- Task: keep friction dust from a holding brake out of the ball bearing behind it. The shield turns with the shaft, up to 6000 rpm.
- Datum: the shaft axis and the bearing's front face, z = 0, with -z toward the brake.
- Shaft: 15.01 mm under the bearing. A shoulder of 16.9 mm diameter faces the bearing at z = -0.5 mm, and the shield is held between the two, over a 14.5 mm relief in the shaft.
- Bearing: inner ring 20.4 mm outside. The outer ring, 32 mm, stands still and must not be touched.
- From z = -0.5 mm forward, the brake's fixed steel magnet surrounds the shaft with a 33 mm bore.
- Stray magnetic field, dry dust, 100 °C.
- Quantity: 12,000 a year.

Only 0.5 mm lies between shoulder and inner ring, so the shield is 0.5 mm sheet. A flat disc that thick would lie against the standing outer ring as well. The middle is therefore raised toward the bearing by one thickness. It is 20 mm across and touches only the inner ring, while the rim runs 0.5 mm in front of the outer ring.

The rim is 32 mm in diameter. It covers the bearing and turns inside the magnet's 33 mm bore with 0.5 mm of air, a narrow way for dust. The 15.1 mm bore slips over the bearing seat; off centre over the relief, the rim still clears by 0.2 mm.

Stainless steel 304 is hardly magnetic, so it leads little of the brake's field toward the bearing and doesn't gather steel dust. It needs no coating, which would alter the clamped thickness. A progressive die raises and pierces the middle, then blanks the rim.

CAD program (FreeCAD, mm):

```python
"""Dust shield. Its middle is raised by one thickness, so that only the bearing's inner ring touches it.

Here z = 0 is the rim's face toward the brake; the bearing's front face, the brief's datum, lies at z = 1.
"""

import FreeCAD as App
import Part
from FreeCAD import Vector

REAR_BEARING = (15, 32, 9)
SHIELD_D, SHIELD_T, SHIELD_HUB = 32, 0.5, 20


def section(contour):
    """Half section of a turned shape."""
    points = [Vector(d / 2, 0, z) for d, z in contour]
    return Part.Face(Part.makePolygon(points + points[:1]))


SHIELD_BORE = REAR_BEARING[0] + 0.1

top, foot = SHIELD_HUB, SHIELD_HUB + 2 * SHIELD_T
shield = section([
    (SHIELD_BORE, 2 * SHIELD_T),
    (top, 2 * SHIELD_T),
    (foot, SHIELD_T),
    (SHIELD_D, SHIELD_T),
    (SHIELD_D, 0),
    (foot, 0),
    (top, SHIELD_T),
    (SHIELD_BORE, SHIELD_T),
]).revolve(Vector(0, 0, 0), Vector(0, 0, 1), 360)

result = shield
Part.show(result)
```
